Two batteries ride in a rolling robot, each lying in a shallow pocket of an aluminium plate. We need a piece that holds one down while the ball tumbles.

The battery is 165 mm wide, and its top stands 70 mm above the plate. It weighs 2.5 kg, and knocks reach 5 g, so it can pull away from the plate with 123 N. Two foam pads, 40 × 24 mm and 6 mm thick, lie between battery and strap, centred 55 mm to either side of the battery's middle. They hold best when squeezed by a third.

The plate has an M4 thread 96 mm to each side of the middle; the screw heads are 7 mm across. The battery must come out with a hex key only. Four a year.

A hat-shaped strip does this in one piece: two feet, two legs and a crest. I cut it by laser from 3 mm sheet and fold it on the press brake, so it needs no tool of its own. 5052-H32 takes the 3 mm inside bend radius without cracking.

The crest's underside is 74 mm above the plate. That leaves 4 mm over the battery, and the 6 mm pads are squeezed by a third. The legs are 167 mm apart inside, 1 mm clear of the battery at each side. The strip is 24 mm wide, like the pads.

In a knock each pad pushes with 61 N, 30 mm from the leg. That bends the crest with 1.8 Nm, and 51 MPa is well within the alloy.

The feet reach 103 mm out, with 4.5 mm holes at 96 mm. There the screw heads sit on flat metal, 3 mm clear of the bend.

The model, in CadQuery:

```python
"""Battery strap."""

import cadquery as cq

SLOT_HALF = 43
PLATE_T = 20
PLATE_FLOOR = 4
PLATE_TOP = SLOT_HALF + PLATE_T
BATTERY = (165, 110, 86)
BATTERY_TOP = SLOT_HALF + PLATE_FLOOR + BATTERY[2]
STRAP_T, STRAP_W, STRAP_HALF_IN, STRAP_FOOT, STRAP_SCREW_X = 3, 24, 83.5, 103, 96
PAD_GAP = 4
THREAD = {3: (0.5, 2.5, 3.4, 6.2), 4: (0.7, 3.3, 4.5, 8), 5: (0.8, 4.2, 5.5, 9.5), 6: (1, 5, 6.6, 11), 8: (1.25, 6.8, 9, 14), 10: (1.5, 8.5, 11, 18)}
STRAP_SCREWS = [(s * STRAP_SCREW_X, 0) for s in (1, -1)]
STRAP_RISE = BATTERY_TOP + PAD_GAP - PLATE_TOP

t = STRAP_T
inner, outer = STRAP_HALF_IN, STRAP_HALF_IN + t
top = STRAP_RISE + t


def bends(*heights):
    """Pick the bend edges at the given heights, leaving out the foot ends."""
    return lambda e: abs(e.Center().x) < STRAP_FOOT - t and any(abs(e.Center().z - z) < 0.01 for z in heights)


strap = (
    cq.Workplane("XZ")
    .polyline([
        (-STRAP_FOOT, 0), (-inner, 0), (-inner, STRAP_RISE),
        (inner, STRAP_RISE), (inner, 0), (STRAP_FOOT, 0),
        (STRAP_FOOT, t), (outer, t), (outer, top),
        (-outer, top), (-outer, t), (-STRAP_FOOT, t),
    ])
    .close()
    .extrude(STRAP_W / 2, both=True)
)
strap = strap.edges("|Y").filter(bends(0, top)).fillet(2 * t)
strap = strap.edges("|Y").filter(bends(t, STRAP_RISE)).fillet(t)

screw_holes = cq.Workplane("XY").pushPoints(STRAP_SCREWS).circle(THREAD[4][2] / 2).extrude(t)

result = strap.cut(screw_holes)
```
